Three batteries slide side by side into a drone's bay. One piece across the open rear must keep all three from sliding out. A crew in gloves opens it at every landing, without tools and without small parts to lose.

Measured from the middle battery's centre line, the batteries have M4 threads at 0 and ±126 mm, and two fixed posts have M4 threads at ±63 mm. All five lie at one height and in one plane. The batteries' handles begin 17.5 mm below that line.

In rough transport each battery pushes back with 91 N. In flight it is 18 N, and no battery may then move more than 2 mm, or its signal contacts open. It is used outdoors. One is fitted to each of 150 aircraft a year.

The outer batteries push 63 mm outside the posts, so the piece is a bar bent over two supports.

**Thickness.** At 18 N a battery, a 3 mm bar 24 mm high lets the outer ones move about 1.3 mm. A 2 mm bar would allow over 4 mm and open the contacts.

**Material.** In transport, 91 N x 63 mm acts at the post's hole, where 16 mm of width is left: 5,730 / 24 mm³ = 239 MPa. That is close to the yield of 6061, about 275 MPa, so I use 7075 with about twice the strength.

**Shape.** The bar is 276 mm long with round ends, which leave nothing to catch a glove. At 12 mm below the screws' line it clears the handles by 5.5 mm. Five 8 mm holes take the pressed-in ferrules of captive thumb screws, so that the bar comes off in one piece and no screw is lost.

It is flat, so it is laser cut, then tumbled and anodised.

The model, in CadQuery:

```python
"""Pack gate."""

import cadquery as cq

PACK_PITCH = 126
GATE_H, GATE_T, FERRULE_D = 24, 3, 8
POST_X = [PACK_PITCH * k for k in (-1.5, -0.5, 0.5, 1.5)]
PACK_X = [PACK_PITCH * k for k in (-1, 0, 1)]


def make_pack_gate():
    return (
        cq.Workplane("XY")
        .slot2D(2 * PACK_PITCH + GATE_H, GATE_H)
        .pushPoints([(x, 0) for x in PACK_X + POST_X[1:3]])
        .circle(FERRULE_D / 2)
        .extrude(GATE_T)
    )


result = make_pack_gate()
```
